Cables inside a robot's hollow forearm are reached through a round-ended opening, 137 mm along the arm and 53 mm across, which this part closes against oil spray. Taking the opening's centre as datum, the flat rim round it reaches 93 mm each way along the arm and 44 mm each way across; its sides are straight between -48 and +48 mm and then taper to rounded noses, of 21 mm radius in front and 17 mm behind. Tapped M5 holes lie at ±48 mm along and ±35 mm across, a gasket goes between, and since the forearm turns beneath its hoses, nothing may overhang the rim. The arm isn't watertight here, and 1,000 a year are needed.

Nothing may catch a hose, so the hatch follows the rim's shape and stays about 1 mm inside it: 184 mm long and 86 mm wide, with the same tapered noses. A rectangle of that length and width would overhang the rim at its four corners.

The rim is flat, so a flat sheet is enough. I laser-cut it from 3 mm S235, tumble it to take off the sharp edge, and paint it. The laser follows the curved outline without a tool of its own.

Four 5.5 mm holes match the M5 threads, with 5 mm of steel left to the long edges. The noses reach 44 mm beyond the screws and press the gasket only by the sheet's own stiffness. That keeps out spray, and the hollow arm needs no more.

The part in OpenSCAD (millimetres):

```openscad
// Tube hatch. x runs forward along the arm and y across it; the opening's centre lies at x = 402, y = 0, and the outer face on z = 0.

$fn = 96;

eps = 0.01;

LID_T = 3;
CLEAR = 5.5;  // M5
HATCH_X = 402;
HATCH = [for (d = [[48, -24, 19], [72, 0, 20], [48, 24, 19], [-48, 24, 19], [-76, 0, 16], [-48, -24, 19]])
    [HATCH_X + d[0], d[1], d[2]]];
HATCH_BOLTS = [for (x = [-48, 48], y = [-35, 35]) [HATCH_X + x, y]];

// A belt laid round the discs [x, y, radius].
module outline(discs) {
    hull()
        for (d = discs)
            translate([d[0], d[1]])
                circle(r = d[2]);
}

// A flat piece with round holes.
module flat(thick, places, d) {
    difference() {
        linear_extrude(height = thick)
            children();
        for (p = places)
            translate([p[0], p[1], -eps])
                cylinder(d = d, h = thick + 2 * eps);
    }
}

module hatch() {
    flat(LID_T, HATCH_BOLTS, CLEAR)
        outline(HATCH);
}

hatch();
```
